- Lifting point at the inner end of a conveyor trough, one on each side. The lifting tackle's pin goes through it and through the wall behind.
- Wall: upright plate, 5 mm thick, with a 22 mm hole. The hole's centre lies 42 mm from the trough's end and 46 mm below its rim.
- Load: 6.0 kN upward. The conveyor weighs 1,230 kg empty, and two diagonal points may carry all of it: 1,230 x 9.81 / 2.
- Room: 40 mm round the axis; 60 mm outward from the wall, where the side of a machine tool's tunnel begins.
- Wet with coolant emulsion in service; lifted only for transport and installation.
- Quantity: 120 a year.

The pin would otherwise bear on a 5 mm plate edge: 6,000 / (22 x 5) = 55 MPa. The boss adds 14 mm of bearing length. On the boss alone the pressure is 6,000 / (22 x 14) = 19 MPa.

It is a plain round, so it is turned from S235 bar in one set-up, bore included. S235 welds readily to the wall, and the boss is painted with it.

The foot is a collar of 62 mm. It gives a seam of 195 mm round the hole and spreads the pull over the thin wall. Above it the boss steps down to 42 mm, which leaves 10 mm of metal round the 22 mm bore. The outer edges are bevelled by 2 mm. Standing only 14 mm off the wall, the boss keeps the load's lever short and stays far inside the tunnel.

The part in CadQuery (millimetres):

```python
"""Lifting boss. The origin is on the hole's axis, at the wall's outer face. Z points outward from the wall, so the load pulls across it."""

import cadquery as cq

LIFT_D = 22

result = (
    cq.Workplane("XY")
    .circle(62 / 2)
    .extrude(6)
    .faces(">Z")
    .edges()
    .chamfer(2)
    .faces(">Z")
    .workplane()
    .circle(42 / 2)
    .extrude(8)
    .faces(">Z")
    .edges()
    .chamfer(2)
    .faces(">Z")
    .workplane()
    .hole(LIFT_D)
)
```
